- Lets position sensors be set anywhere along the flank of a linear stage.
- Datum: a line of four M2.5 threads in the flank, 4 mm deep, at 20, 220, 420 and 620 mm from one end. The flank is 640 mm long.
- The flank is flat from 5 mm below this line to 5.5 mm above it.
- Sensor brackets and a cable junction are clamped from outside by M3 screws on the datum line. The screws enter loose nuts 26 x 6 x 2.5 mm, which must slide the whole length, past the fixing points.
- A moving vane passes 15 mm out from the flank. Brackets and their screw heads need about 3.5 mm of that, the junction's flange and its screw heads 6.2 mm.
- Load: sensors of a few grams and a tug on their leads.
- 500 a year, indoors.

A slot that runs the full 640 mm is an extruded shape. 6063 fills thin walls well, so the section is 8.5 mm high and only 6 mm deep, which fits the flat band and leaves about 3 mm between the junction's screw heads and the vane.

- Slot: 6.5 mm high and 3 mm deep inside, for nuts of 6 x 2.5 mm.
- Mouth: 3.4 mm, so an M3 screw passes and the nut still bears on 1.3 mm of lip at each side. The lips are 1 mm thick.
- Back: 2 mm thick. The M2.5 countersunk heads need 1.55 mm, so they lie flush and the nuts slide over them.
- At each fixing point a 6.2 mm hole through the lips lets the 5.6 mm screw head in.
- Sawn, drilled, then anodised black.

The model, in CadQuery:

```python
"""Sensor rail."""

import cadquery as cq

THREAD = {2.5: (0.45, 2.05, 2.9), 3: (0.5, 2.5, 3.4), 4: (0.7, 3.3, 4.5), 5: (0.8, 4.2, 5.5), 6: (1, 5, 6.6)}
RAIL_L = 640
FLANK_HOLE_Y = [20 + 200 * k for k in range(4)]
TRACK_T, TRACK_H, TRACK_WALL, TRACK_MOUTH = 6, 8.5, 1, 3.4
TRACK_BACK = 2  # its screws are sunk flush, and the slot nuts slide over them
TRACK_ACCESS_D = 6.2


def track_outline():
    """The sensor rail's section: x from the flank, outward negative, and z from its middle."""
    inner = TRACK_H / 2 - TRACK_WALL
    half = [(0, TRACK_H / 2), (-TRACK_T, TRACK_H / 2), (-TRACK_T, TRACK_MOUTH / 2), (TRACK_WALL - TRACK_T, TRACK_MOUTH / 2), (TRACK_WALL - TRACK_T, inner), (-TRACK_BACK, inner)]
    return [*half, *((x, -z) for x, z in reversed(half))]


COUNTERSUNK_HEAD = {2.5: (5.6, 1.5), 4: (8.96, 2.5)}  # ISO 10642: head, key

flank_holes = [(0, y) for y in FLANK_HOLE_Y]

track = (
    cq.Workplane("XZ", origin=(0, RAIL_L, 0))
    .polyline(track_outline())
    .close()
    .extrude(RAIL_L)
    .copyWorkplane(cq.Workplane("ZY", origin=(-TRACK_T, 0, 0)))
    .pushPoints(flank_holes)
    .hole(TRACK_ACCESS_D, TRACK_WALL)
    .copyWorkplane(cq.Workplane("ZY", origin=(-TRACK_BACK, 0, 0)))
    .pushPoints(flank_holes)
    .cskHole(THREAD[2.5][2], COUNTERSUNK_HEAD[2.5][0], 90)
)

result = track
```
